This part turns the ball of a refrigeration valve from outside. Heights are from the ball's centre.

- Ball: slot 4.1 mm wide, floor at 9 mm, crown at 12 mm. The slot runs across the ball's bore.
- Body: an 8 mm bore from 14.2 to 28.5 mm. Below it, a recess 12.4 mm across, open to the chamber, holds a 0.8 mm washer, 12 mm across, which takes thrust at 13.4 mm. The part enters from inside, through a chamber 26 mm across.
- Stops: a 2.5 x 12 mm cross pin, centred at 27.45 mm and parallel to the ball's slot.
- Cover: 9 mm bore above 29.5 mm, roof at 34.7 mm.

A mechanic turns it with a spanner, up to 6 N m even if the ball sticks, and must see which way the bore lies. Pressure is 45 bar, 67.5 at test. It must seal, and must not blow out. Make 50,000 a year; R410A inside, damp air outside.

A 12 mm flange under the 8 mm bore makes blow-out impossible: the 340 N at test goes through the washer into the body. The length is 24.7 mm, so the stem can stand upright in the 26 mm chamber while it is fitted.

Two O-rings of 1.5 mm cord sit in grooves with a 5.5 mm root. In the 8 mm bore they are squeezed 17 per cent. That root is the weak section: 6 N m gives 16 × 6000 / (π × 5.5³) = 184 MPa in shear. Brass would yield, so I use 42CrMo4 bar, bought tempered, then turned, milled, drilled and zinc plated against damp.

The tang is 4 mm thick, as long as the flange is wide, and ends 0.3 mm above the slot's floor. Two flats, 6 mm apart, lie along the ball's bore and show its position. The top is at 34 mm, 0.7 mm under the cover's roof.

CAD program (FreeCAD, mm):

```python
"""Stem. As it stands when shut; its flats lie along the ball's bore."""

import FreeCAD as App
import Part
from FreeCAD import Vector

CHAMFER = 0.4
STOP_FLOOR = 26
STEM_D, STEM_TOP, FLATS, FLATS_START = 7.94, 34, 6, 29.2
FLANGE_D, FLANGE_BOTTOM, FLANGE_TOP = 12, 12.2, 13.4
TANG_W, TANG_BOTTOM = 4, 9.3
GROOVE_W = 2
GROOVE_D = 5.5
GROOVES = (19, 23)
PIN_D = 2.5
PIN_Z = STOP_FLOOR + PIN_D / 2 + 0.2

profile = Part.makePolygon([
    Vector(0, 0, TANG_BOTTOM),
    Vector(FLANGE_D / 2 - CHAMFER, 0, TANG_BOTTOM),
    Vector(FLANGE_D / 2, 0, TANG_BOTTOM + CHAMFER),
    Vector(FLANGE_D / 2, 0, FLANGE_TOP),
    Vector(STEM_D / 2, 0, FLANGE_TOP),
    Vector(STEM_D / 2, 0, STEM_TOP - 2 * CHAMFER),
    Vector(STEM_D / 2 - 2 * CHAMFER, 0, STEM_TOP),
    Vector(0, 0, STEM_TOP),
    Vector(0, 0, TANG_BOTTOM),
])
stem = Part.Face(profile).revolve(Vector(0, 0, 0), Vector(0, 0, 1), 360)

grooves = []
for z in GROOVES:
    base = Vector(0, 0, z - GROOVE_W / 2)
    outer = Part.makeCylinder(STEM_D, GROOVE_W, base)
    grooves.append(outer.cut(Part.makeCylinder(GROOVE_D / 2, GROOVE_W, base)))

flats = [
    Part.makeBox(STEM_D, STEM_D, STEM_TOP - FLATS_START, Vector(x, -STEM_D / 2, FLATS_START))
    for x in (-FLATS / 2 - STEM_D, FLATS / 2)
]
tang_sides = [
    # the tang is as long as the flange is wide
    Part.makeBox(FLANGE_D, FLANGE_D, FLANGE_BOTTOM - TANG_BOTTOM, Vector(-FLANGE_D / 2, y, TANG_BOTTOM))
    for y in (-TANG_W / 2 - FLANGE_D, TANG_W / 2)
]
pin_hole = Part.makeCylinder(PIN_D / 2, FLANGE_D, Vector(-FLANGE_D / 2, 0, PIN_Z), Vector(1, 0, 0))

result = stem.cut(grooves + flats + tang_sides + [pin_hole])
Part.show(result)
```
